Four removable panels close the sides of an indoor cabinet's welded frame, so 3,200 are needed a year. One person lifts each off, so it should weigh under 10 kg. Each fills an opening 946 mm wide and 831 mm high, seats in a recess 16 mm deep and must not stand beyond the frame's outer face. The beam below has two slots, 31 × 3.5 mm, 600 mm apart about the middle and 13.6 to 17.1 mm in from that face. A snap-in latch needs a 45 × 73 mm window centred 777 mm above this beam; its bolt, 20 × 3 mm, rises 11 to 14 mm in from the face into the beam above. A stiffener and an earthing tab are welded to the panel's back.

The panel has to hook in at the foot, latch at the top and stay light. I make it a shallow pan of 1.2 mm DC01, laser-cut and folded, since this steel folds and welds easily. It weighs about 7.8 kg.

At 942 × 829 mm it leaves 2 mm at each side and 2 mm above. The side and top flanges are 15.5 mm deep; seated in the 16 mm recess, they put the face 0.5 mm behind the frame's.

Two tabs, 30 mm wide, continue the lower flange and turn down 10.8 mm below the panel's edge into the slots. They hold the foot in, while the lower flange rests on the beam and carries the weight, so only the top needs a latch. The upper flange has a gap 22 mm wide that lets the bolt through.

CAD program (CadQuery, mm):

```python
"""Side panel. x = 0 is its outer face, 0.5 mm behind the frame's; z = 0 is its lower edge, on top of the beam below."""

import cadquery as cq

HALF_W = 300
REBATE_X = 16
PANEL_T, PANEL_W, PANEL_H = 1.2, 942, 829
PANEL_X = HALF_W - 0.5
PANEL_D = PANEL_X - (HALF_W - REBATE_X)
TAB_Y = 300
TAB_W = 30
TAB_L = 12
LATCH_W, LATCH_H, LATCH_DOWN, LATCH_RIM = 48, 76, 52, 1.5
BOLT_X = (-13.5, -10.5)
BOLT_W = 20
NOTCH = 2 * PANEL_T  # corner notches, as deep as the outside bend radius


def both(size):
    return (-size, size)


def block(x, y, z):
    return cq.Workplane("XY", origin=(x[0], y[0], z[0])).box(x[1] - x[0], y[1] - y[0], z[1] - z[0], centered=False)


# sheet with the flanges at its sides
sides = (
    block((-PANEL_D, 0), both(PANEL_W / 2), (NOTCH, PANEL_H - NOTCH))
    .edges("|Z and >X")
    .fillet(2 * PANEL_T)
    .cut(
        block((-PANEL_D, -PANEL_T), both(PANEL_W / 2 - PANEL_T), (0, PANEL_H))
        .edges("|Z and >X")
        .fillet(PANEL_T)
    )
)

# sheet with the top flange and the shorter bottom flange
ends = (
    block((-PANEL_D, 0), both(PANEL_W / 2 - NOTCH), (0, PANEL_H))
    .edges("|Y and >X")
    .fillet(2 * PANEL_T)
    .cut(
        block((-PANEL_D, -PANEL_T), both(PANEL_W / 2), (PANEL_T, PANEL_H - PANEL_T))
        .edges("|Y and >X")
        .fillet(PANEL_T)
    )
    .cut(block((-PANEL_D, 3 * PANEL_T - PANEL_D), both(PANEL_W / 2), (0, PANEL_T)))
)

panel = sides.union(ends)

# tabs that hook into the beam below
tab = (
    block((-PANEL_D, 3 * PANEL_T - PANEL_D), both(TAB_W / 2), (PANEL_T - TAB_L, PANEL_T))
    .edges("|Y and >Z and <X")
    .fillet(2 * PANEL_T)
    .cut(
        block((PANEL_T - PANEL_D, 3 * PANEL_T - PANEL_D), both(TAB_W / 2), (PANEL_T - TAB_L, 0))
        .edges("|Y and >Z and <X")
        .fillet(PANEL_T)
    )
)
for y in both(TAB_Y):
    panel = panel.union(tab.translate((0, y, 0)))

# latch opening
latch_z = PANEL_H - LATCH_DOWN
latch_h = LATCH_H - 2 * LATCH_RIM
panel = panel.cut(
    block((-PANEL_T, 0), both(LATCH_W / 2 - LATCH_RIM), (latch_z - latch_h / 2, latch_z + latch_h / 2))
    .edges("|X")
    .fillet(2)
)

# bolt slot in the top flange
panel = panel.cut(block((-PANEL_D, BOLT_X[1] + 1), both(BOLT_W / 2 + 1), (PANEL_H - PANEL_T, PANEL_H)))

result = panel
```
